- Thumb slide on a drone radio's face. One arms the motors and one picks the team colour, so 20,000 a year.
- Datum: inner side of the 2 mm face, z = 0, z outward; slot centre, y along the travel.
- Slot: 5.0 wide, 9.8 long.
- Switch below: body top at z = -2.8. Its lever is 1.5 wide and 2 along y, ends at z = 1.2, and moves 1 mm each way from centre.
- Other keys' flanges begin at y = 9.2 and y = -8.9.
- Dust should not fall through the slot at either end of travel.
- Goes in from behind; the lever carries it.

The key moves the lever, so the key has a blind pocket, 1.7 x 2.2 mm and 2.5 mm deep, with 0.2 mm of play in each direction. The body is 4.6 x 7 mm. At each end of travel it still has 0.4 mm to the slot's end, so the switch makes the stop and not the face.

A flange, 6.6 x 13 mm and 1 mm thick, does two jobs: it holds the key behind the face and shuts the slot. With the key at one end, the flange still passes the far end of the slot by 0.6 mm. It reaches y = 7.5 and y = -7.5 at most, clear of the next key by 1.7 and 1.4 mm.

The top stands 1.6 mm above the face, with rounded edges and a shallow thumb dimple. ABS, injection moulded, with 1 degree of taper on the body.

CAD program (build123d, mm):

```python
"""Slide key. Here z = 0 is the back of the flange, which lies at z = -1.3 from the brief's datum."""

from build123d import *

FRONT = (14, 11.5, 7.5, 4, 8, 3.5, 45, ((28.9, 106), (13.3, 77), (13.3, 38), (69.1, -3)))
FIELD_Z = FRONT[1]
RADIO_BOARD_T = 1.6
RADIO_BOARD_Z = 1.6
RADIO_BOARD_TOP = RADIO_BOARD_Z + RADIO_BOARD_T
KEY_FLANGE = 1
LEVER_PLAY = 0.2
SLIDE_W = 4.6
SLIDE_L = 7
TACT_H = 5
SWITCH_H = 3.5
SWITCH_TRAVEL = 2
LEVER = (2, 1.5)
LEVER_L = 4
KEY_Z = RADIO_BOARD_TOP + TACT_H
UP = (Align.CENTER, Align.CENTER, Align.MIN)


def level(z):
    return Plane.XY.offset(z)


KEY_H = FIELD_Z + 1 - KEY_Z

with BuildPart() as key:
    with BuildSketch():
        RectangleRounded(SLIDE_W, SLIDE_L, 1.2)
    extrude(amount=KEY_H + 0.6, taper=1)
    fillet(key.faces().sort_by(Axis.Z)[-1].edges(), 0.6)
    with BuildSketch(level(KEY_H + 0.4)):
        RectangleRounded(SLIDE_W - 2.4, SLIDE_L - 2.6, 0.6)  # thumb dimple
    extrude(amount=1, mode=Mode.SUBTRACT)
    with BuildSketch():
        RectangleRounded(SLIDE_W + 2, SLIDE_L + 2 * SWITCH_TRAVEL + 2, 1)  # shutter, which keeps the key behind its slot
    extrude(amount=KEY_FLANGE)
    Box(LEVER[1] + LEVER_PLAY, LEVER[0] + LEVER_PLAY, SWITCH_H + LEVER_L - TACT_H, align=UP, mode=Mode.SUBTRACT)

result = key.part
```
